- The front bearing of a servo motor sits in a flange, open to the rear. This part holds its outer ring there against 68 N of thrust.
- Datum: rear face of the ring, on the axis; rearward is plus.
- Bearing 6202: outer ring 35 mm across; the inner ring, 21.4 mm across, turns.
- Flange: its end face lies at -0.15. Three M3 screws come through from the front on a 43 mm circle, 120° apart, and reach to +1.5. Round each, the flange is hollow from its end face, 1.8 deep, 5.5 mm across narrowing to 5.3.
- Live coils start at +3.8 from radius 22.4 outward, and at +2.75 from radius 26.4. There are twelve, 30° apart, and each screw lies midway between two of them. At least 1.5 mm of resin must fit in front of them.
- Inside the motor, dry, up to 100 °C.
- 10,000 a year.

A flat ring that clamps a bearing is a press job: DC01 sheet 2 mm thick, pierced, drawn and blanked in one die, then zinc plated. At 2 mm it leaves 1.8 mm to the coils, enough for the resin and a little air.

The bore is 28 mm, so it overlaps the outer ring by 3.5 mm all round and clears the turning inner ring. The ring stands 0.15 mm proud of the flange, so the plate bears on the ring first.

The screws only reach 1.5 mm into the plate, three turns of M3. I therefore draw a collar forward round each hole, 5 mm across and 0.6 high, and form the thread through it. That brings the engagement to 2.1 mm, four turns, which is plenty for 68 N. The collars reach 0.45 mm into the flange's hollows and place the plate.

The sheet can't yield a much higher collar. Round the 2.8 mm bore of a formed thread, a collar 1.4 high would take 46 mm³ of metal within the 5 mm circle, and the flat sheet holds only 39 there before it is pierced. At 0.6 high it takes 35, and a pierced hole of 1.6 mm, opened to 2.8, leaves that much.

The disc is 44 mm across, and the screw holes would break out of its edge. Three ears of 4 mm radius leave 2.5 mm of metal outside them.

The model, in build123d:

```python
"""Keeper plate. z = 0 is its rear face, which lies at +2 from the brief's datum, and z runs forward."""

import math
from functools import cache
from build123d import *

M3 = 3
KEEPER_CIRCLE = 43
KEEPER_SCREWS = [(KEEPER_CIRCLE / 2 * math.cos(a), KEEPER_CIRCLE / 2 * math.sin(a)) for a in map(math.radians, (90, 210, 330))]
KEEPER_D, KEEPER_BORE, KEEPER_THICKNESS = 44, 28, 2
KEEPER_EAR, KEEPER_BLEND = 4, 2  # its three ears lie between the coils' heads
KEEPER_COLLAR = 0.6  # drawn from a pierced 1.6 hole, thread formed; the collars centre and clock it in the flange


def level(z):
    return Plane.XY.offset(z)


def discs(plane, diameter, centres=((0, 0),)):
    with BuildSketch(plane) as sketch:
        with Locations(*centres):
            Circle(diameter / 2)
    return sketch.sketch


def keeper_outline(z=0, room=0):
    with BuildSketch(level(z)) as outline:
        Circle(KEEPER_D / 2 + room)
        with Locations(*KEEPER_SCREWS):
            Circle(KEEPER_EAR + room)
        fillet([v for v in outline.vertices() if min(math.dist((v.X, v.Y), at) for at in KEEPER_SCREWS) < KEEPER_EAR + room + 0.01
                and math.hypot(v.X, v.Y) < KEEPER_D / 2 + room + 0.01], KEEPER_BLEND - room)
    return outline.sketch


@cache
def make_keeper_plate():
    with BuildPart() as keeper:
        extrude(keeper_outline(), amount=KEEPER_THICKNESS)
        extrude(discs(level(KEEPER_THICKNESS), M3 + KEEPER_THICKNESS, KEEPER_SCREWS), amount=KEEPER_COLLAR)
        Hole(KEEPER_BORE / 2)
        with Locations(*KEEPER_SCREWS):
            Hole(M3 / 2)
    return keeper.part


result = make_keeper_plate()
```
